- Compound gear, second axis of a winch servo's train. Heights are from the thrust pad it runs on, which is 3 mm across and stands 0.6 above the deck.
- Turns on a fixed 1.5 mm steel pin, at up to 2,320 rpm, in grease.
- Driven by a 10-tooth brass pinion at 9.0 centres: module 0.3, shift +0.2, at heights -0.4 to 1.6. Reduction 5:1, face in mesh 1.2, tooth force 2.4 N at stall.
- Drives a 44-tooth wheel at 9.45 centres: module 0.35, shift -0.25, at heights 1.5 to 3.2. Reduction 4.4:1, tooth force 9.3 N.
- All teeth have a 25° pressure angle.
- That wheel also passes over this gear's larger teeth. Another gear runs on the same pin from 3.7 up.
- Damp air; 50,000 a year.

The ratios fix a 50-tooth wheel and a 10-tooth pinion. They are one acetal moulding, with both sets of teeth and the bore in the same mould half, so they stay concentric. Acetal runs well on steel and hardly swells in damp air.

Height is scarce. The wheel is 1.2 mm thick, and a recess 3.8 mm across and 0.3 deep lets it sink over the thrust pad. Its top is then at 1.0, which leaves 0.5 mm under the passing wheel. The whole gear is 3.8 mm high and keeps 0.1 mm of end play at each end.

The bore is 1.55 mm for the 1.5 mm pin. Under the small teeth 0.6 mm of wall remains, enough for 9.3 N. The gate sits in a 0.3 mm deep pocket in the underside, so its stub can't rub on the deck. A shallow dish lightens the upper face.

The part in CadQuery (millimetres):

```python
"""First gear. Z runs up the pin from the underside of the wheel, which lies 0.2 below the top of the thrust pad."""

import cadquery as cq
from math import acos, cos, pi, radians, sin, tan

INSIDE_R = 0.5
LEAD_IN = 0.3
DECK = 23.4
PAD_H = 0.6
STAGES = [(10, 50, 0.3, 0.2, 1.2, 0.85, 1.2), (10, 44, 0.35, 0.25, 1.25, 0.85, 1.7), (9, 33, 0.45, 0.25, 1.2, 0.85, 3.1), (10, 27, 0.6, 0.2, 1.15, 0.8, 5)]
PRESSURE_ANGLE, BACKLASH = 25, 0.07  # the backlash comes off the wheels
TIP_CLEARANCE, ROOT_ROUND = 0.2, 0.3  # in modules
FACES = [face for *_, face in STAGES]
GEAR_BORE_D = 1.55
END_PLAY = 0.1
WHEEL_GAP = 0.5
FIRST_DISH, FIRST_RECESS = (6.4, 12, 0.3), (3.8, 0.3)  # the recess, (diameter, depth), takes the pad of the deck
GATE_POCKET_D, GATE_POCKET_H = 1.8, 0.3  # sinks the gate, which passes close by the deck
FIRST_GATE_X = 2.3
FIRST_Z = DECK + PAD_H + END_PLAY - FIRST_RECESS[1]
SECOND_Z = FIRST_Z + FACES[0] + WHEEL_GAP
THIRD_Z = SECOND_Z + FACES[1] + WHEEL_GAP
FIRST_H = THIRD_Z - END_PLAY - FIRST_Z


def lean(height, angle):
    """How far a drafted wall moves in over this height."""
    return height * tan(radians(angle))


def polar(radius, angle):
    return radius * cos(angle), radius * sin(angle)


def tip_diameter(count, module, addendum):
    return module * (count + 2 * addendum)


def teeth(z, height, count, module, shift, addendum, mate_addendum, thinning, first_gap):
    """An involute spur gear with round roots, the middle of one tooth gap at first_gap degrees."""
    pressure = radians(PRESSURE_ANGLE)
    base_r = module * count / 2 * cos(pressure)
    tip_r = tip_diameter(count, module, addendum) / 2
    root_r = module * (count / 2 - mate_addendum - TIP_CLEARANCE)

    def half_gap(radius):
        roll = acos(min(1, base_r / radius))
        return (pi / 2 - 2 * shift * tan(pressure) + thinning / module) / count + tan(roll) - roll - tan(pressure) + pressure

    start, end = root_r + ROOT_ROUND * module, tip_r + 0.05 * module
    radii = [start + (end - start) * k / 6 for k in range(7)]
    left, right = ([polar(r, side * half_gap(r)) for r in radii] for side in (1, -1))
    gap = (
        cq.Workplane("XY")
        .moveTo(*left[0])
        .spline(left[1:], includeCurrent=True)
        .threePointArc((end, 0), right[-1])
        .spline(right[-2::-1], includeCurrent=True)
        .threePointArc((root_r, 0), left[0])
        .close()
        .extrude(height)
        .val()
    )
    return (
        cq.Workplane("XY")
        .circle(tip_r)
        .extrude(height)
        .polarArray(0, 0, 360, count)
        .eachpoint(lambda loc: gap.moved(loc), combine="cut")
        .rotate((0, 0, 0), (0, 0, 1), first_gap)
        .translate((0, 0, z))
    )


def pinion_teeth(stage, z, height, toward=180):
    """A tooth points at the wheel, which lies toward this angle."""
    count, _, module, shift, addendum, mate_addendum, _ = STAGES[stage]
    return teeth(z, height, count, module, shift, addendum, mate_addendum, 0, toward + 180 / count)


def wheel_teeth(stage, z, height, toward=0):
    """A gap faces the pinion, which lies toward this angle."""
    _, count, module, shift, mate_addendum, addendum, _ = STAGES[stage]
    return teeth(z, height, count, module, -shift, addendum, mate_addendum, BACKLASH, toward)


def dish(top, inner_d, outer_d, depth):
    """The ring that is cored out of a wheel's upper face."""
    slant = lean(depth, 5)
    return (
        cq.Workplane("XZ")
        .polyline([(inner_d / 2, top), (inner_d / 2 + slant, top - depth), (outer_d / 2 - slant, top - depth), (outer_d / 2, top)])
        .close()
        .revolve(360, (0, 0, 0), (0, 1, 0))
        .edges("<Z")
        .fillet(min(INSIDE_R, 0.8 * depth))
    )


def gear_bore(bottom, top):
    """A gear's bore, with a lead-in for the pin at its lower end."""
    radius = GEAR_BORE_D / 2
    mouth = radius + lean(LEAD_IN, 30)
    return (
        cq.Workplane("XZ")
        .polyline([(0, bottom), (mouth, bottom), (radius, bottom + LEAD_IN), (radius, top), (0, top)])
        .close()
        .revolve(360, (0, 0, 0), (0, 1, 0))
    )


recess_d, recess_depth = FIRST_RECESS
recess = cq.Workplane("XY").circle(recess_d / 2).extrude(recess_depth, taper=30)
gate_pocket = cq.Workplane("XY", origin=(FIRST_GATE_X, 0, 0)).circle(GATE_POCKET_D / 2).extrude(GATE_POCKET_H, taper=15)

result = (
    wheel_teeth(0, 0, FACES[0])
    .cut(dish(FACES[0], *FIRST_DISH))
    .cut(recess)
    .cut(gate_pocket)
    .union(pinion_teeth(1, FACES[0], FIRST_H - FACES[0], toward=0))
    .cut(gear_bore(recess_depth, FIRST_H))
)
```
